- Purpose: a second layer of insulation between a mains circuit board and the plastic floor of a household drive that people can touch.
- Datum: the flat inner face of that floor, height 0; mm.
- Two ribs stand on the floor, 46.6 apart, and carry the board's ends. The side walls are 43.6 apart.
- The board is 41.8 wide. Its underside is at height 3.5, and soldered posts reach down to height 2.0.
- It must stay in place with the drive hanging or lying any way up, without screws.
- Flame-retardant; it should withstand a 3 kV insulation test.
- 100,000 a year.

A flat layer with no features needs no mould. It is cut on a steel-rule die from self-adhesive polycarbonate film of V0 grade, and the adhesive holds it whichever way the drive lies.

The sheet is 45.5 x 41.8 mm. It covers the board's full width and nearly all the floor between the ribs, with 1.1 mm in all for laying it by hand. It stays off the ribs, so it cannot tilt the board.

At 0.5 mm thick it leaves 1.5 mm below the longest soldered post. Taking a cautious 15 kV/mm for polycarbonate, it should withstand about 7 kV; the 3 kV test has to confirm that. The outline is a plain rectangle, which wastes little film and needs no particular way round.

CAD program (FreeCAD, mm):

```python
"""Insulating sheet."""

import FreeCAD as App
import Part
from FreeCAD import Vector

BOARD_X = (-41.2, 8)
SUPPLY_Y = 20.9
BRACKET_WALL = 1.3
SHEET_T = 0.5
SHEET_X = (BOARD_X[0] + BRACKET_WALL + 0.8, BOARD_X[1] - BRACKET_WALL - 0.3)

sheet = Part.makeBox(SHEET_X[1] - SHEET_X[0], 2 * SUPPLY_Y, SHEET_T, Vector(SHEET_X[0], -SUPPLY_Y, 0))

result = sheet
Part.show(result)
```
